We need a small return spring for the flap that shuts an idle water nozzle on a pool robot. Under water the flap weighs almost nothing: it needs only 0.2 N mm to hold it. I want at least 1 N mm when shut, so that it closes reliably, and no more than 5 N mm at its full 60 degrees, so that the jet keeps its force.

Everything is measured from the hinge pin's axis. The pin is 2 mm thick. The flap gives you a slot 4.8 mm wide, whose roof lies 1.8 mm in front of the axis and reaches 6.2 mm outward. The nozzle's fixed face lies 4.5 mm behind the axis. A cradle 2.4 mm wide will be shaped to your spring, and supports its middle until the pin is in.

It works in chlorinated or salt water at up to 35 °C. Quantity: 60,000 a year.

A torsion spring round the pin fits the slot and acts straight on the flap. I wind it from 0.4 mm spring-hard 316 wire, because plain spring steel would rust.

The coil's mean diameter is 3.2 mm, so 2.8 mm inside still clears the pin when the coil tightens. It has 8.4 turns at 0.45 mm pitch and is 4.2 mm long, inside the 4.8 mm slot. The rate is 185,000 x 0.4⁴ / (64 x 3.2 x 8.4) = 2.75 N mm per radian. With 25 degrees of preload that gives 1.2 N mm shut, and 4.1 N mm at 60 degrees. The wire then sees about 650 MPa in bending, moderate for hard-drawn wire.

The legs leave at the two ends of the coil and pass either side of the cradle. One, 4.5 mm long, lies flat under the flap's roof. The other, 5.5 mm, slants down to the fixed face and touches it 3.7 mm outward of the pin, so the push keeps it to that side.

The program draws the spring as fitted, with the flap shut and 33 degrees between the legs. Wound to that shape it would have no preload and wouldn't press the flap shut. It must be wound 25 degrees slacker: free, it has 3002 degrees of coil instead of 3027, and 58 degrees between the legs.

The part in CadQuery (millimetres):

```python
"""Nozzle spring, drawn as fitted with the flap shut: 25 degrees tighter than when free.

The hinge pin's axis is z, with the origin at one end of the coil; the flap's roof lies toward +x, and outward is -y.
"""

import math
import cadquery as cq

NOZZLE_SPRING = (0.4, 1.6, 3027, 0.45, 4.5, 5.5)


def sin(degrees):
    return math.sin(math.radians(degrees))


def cos(degrees):
    return math.cos(math.radians(degrees))


def polar(r, degrees):
    return r * cos(degrees), r * sin(degrees)


def peg(at, way, d, length):
    """A boss, pin or hole of diameter d at its root."""
    return cq.Workplane(cq.Plane(at, normal=way)).circle(d / 2).extrude(length)


def torsion_spring(wire, r, degrees, pitch, first, last):
    rise = pitch * degrees / 360
    end = cq.Vector(*polar(r, degrees), rise)
    coil = (
        cq.Workplane(cq.Plane((r, 0, 0), normal=(0, 2 * math.pi * r, pitch)))
        .circle(wire / 2)
        .sweep(cq.Wire.makeHelix(pitch, rise, r), isFrenet=True)
    )
    return (
        coil
        .union(peg((r, 0.05, 0), (0, -1, 0), wire * 0.96, first + 0.05))
        .union(peg(end - cq.Vector(*polar(0.05, degrees + 90), 0), (*polar(1, degrees + 90), 0), wire * 0.96, last + 0.05))
    )


result = torsion_spring(*NOZZLE_SPRING)
```
